Design a cover for the outboard bearing of a robot's shoulder. It has two jobs: to keep dust out, and to limit how far the bearing's outer ring can wander.

The bearing is a 6014 (70 x 110 x 20 mm) in a 110 mm bore of a cast-iron side plate. From the plate's outer face, the outer ring's near side lies 13 mm deep. The ring must be free to float 1 mm toward you, since a reducer on the other side of the arm fixes the arm's position. The outer ring's bore is 97 mm, and everything inside that turns. A 70 mm stub shaft ends 11 mm below the plate's face. The plate is 62 mm thick round the bore. There is no steady axial load. Yearly need: 1,500.

The ring must be allowed 1 mm and no more, so the cap carries a collar that reaches 12 mm into the bore and ends 1 mm short of the bearing. The collar is 109.9 mm outside, an easy fit that also centres the cap. Its 98 mm bore means that it can only ever meet the outer ring; the inner ring and the stub shaft turn freely inside it.

Outside, a closed disc of 146 mm and 10 mm thickness covers the bore. Eight M6 screws on a 128 mm circle clamp it flat to the plate, which keeps the dust out without a gasket. The plate is thick enough for blind threads.

The part is round apart from its screw holes, so it is turned from C45 and drilled. The disc's outer edge has a 2 mm radius.

The model, in CadQuery:

```python
"""Bearing cap."""

import cadquery as cq

CLEAR = {3: 3.4, 4: 4.5, 5: 5.5, 6: 6.6, 8: 9, 10: 11, 12: 13.5, 16: 17.5, 20: 22}

B6014 = (70, 110, 20)
PLATE_OUTER = 358
BEARING_CAP, CAP_HOLES, SUPPORT_BEARING_Y = (146, 10), (128, 8), 325
RING_FLOAT = 1

ring = SUPPORT_BEARING_Y + B6014[2] - PLATE_OUTER + RING_FLOAT

spigot = (
    cq.Workplane("XY")
    .circle((B6014[1] - 0.1) / 2)
    .circle((B6014[1] - 12) / 2)
    .extrude(ring)
    .faces("<Z")
    .edges(cq.selectors.RadiusNthSelector(-1))
    .chamfer(1)
)

cap = (
    cq.Workplane("XY")
    .circle(BEARING_CAP[0] / 2)
    .extrude(BEARING_CAP[1])
    .faces(">Z")
    .edges()
    .fillet(2)
    .union(spigot)
    .faces(">Z")
    .workplane(origin=(0, 0, 0))
    .polarArray(CAP_HOLES[0] / 2, 0, 360, CAP_HOLES[1])
    .hole(CLEAR[6])
)

result = cap
```
